Inside a hollow robot drive, a thin aluminium code disc with a 79 mm bore has to turn with a 74.96 mm shaft at up to 2,620 rpm, and be set in angle by a flat, 0.5 mm deep, on that shaft. Measured rearward from the rear flank of a snap ring's groove, the flat runs from 1.5 mm to the shaft's end at 12.4 mm, and the disc's front face must lie at 8.4 mm; a fixed sensor board comes within 43 mm of the axis in front of it, and the fixed rear cover begins at 13.4 mm. Two go into each robot, 600 a year, in a dry space, and the only load is the disc's own inertia.

The disc needs a true seat at an exact distance, and almost no strength. A ring turned from 6061-T6 tube gives bore, shoulder and spigot in one clamping, and expands with the aluminium disc.

The 75 mm bore slides on the shaft with 0.04 mm of play. The body is 83 mm across, which leaves 1.5 mm to the sensor board. It is 8.4 mm long, so with its front end level with the groove's flank, its rear shoulder puts the disc in place. Behind the shoulder a spigot of 78.96 mm centres the disc for bonding. It is 4 mm long and ends 1 mm before the cover.

One M3 set screw goes through the 4 mm wall, enough for eight turns of thread. It presses on the shaft's flat and so fixes angle and position together.

The model, in FreeCAD:

```python
"""Large encoder hub."""

import FreeCAD as App
import Part
from FreeCAD import Vector


def section(points):
    """Half section (radius, height) of a round piece about Z."""
    corners = [Vector(x, 0, z) for x, z in points]
    return Part.Face(Part.makePolygon(corners + corners[:1]))


# z = 0 is the output face; gear, bearings, motor, brake and encoder follow toward -z.
gear = 66  # length of the strain wave gear
small_screw = 4
shaft = 75
cap = 9  # thickness of the output cap
wave = 22  # width of the wave generator
bearing = ("6815", 95, 10)  # name, outside, width
seal = (90, 8)  # outside, width
stator = (170, 112, 30, 9)  # outside, bore, stack, winding head
brake = 28

BOARD_POST, BOARD_T, DISC_GAP = 5, 1.6, 3.4
RING_T = 1.5

wave_front = -cap - 2
wave_back = wave_front - wave
bearing_front = wave_back - 2 * small_screw
bearing_back = bearing_front - 2 * bearing[2] - seal[1] - 2
wall_back = min(bearing_back, -gear - 7)
stack_front = wall_back - 2 - stator[3]
stack_back = stack_front - stator[2]
brake_front = stack_back - stator[3] - 2
brake_back = brake_front - brake
ring_back = brake_back - RING_T - 0.1  # rear flank of the snap ring's groove
disc_at = brake_back - BOARD_POST - BOARD_T - DISC_GAP

r, end = shaft / 2, disc_at - 4
encoder_hub_section = [(r, ring_back), (r + 4, ring_back), (r + 4, disc_at), (r + 1.98, disc_at), (r + 1.98, end), (r, end)]

# M3 through the wall
hub_thread = Part.makeCylinder(3 / 2, 5, Vector(r + 4, 0, ring_back - 4), Vector(-1, 0, 0))

hub = section(encoder_hub_section).revolve(Vector(0, 0, 0), Vector(0, 0, 1), 360)
hub = hub.cut(hub_thread)

result = hub
Part.show(result)
```
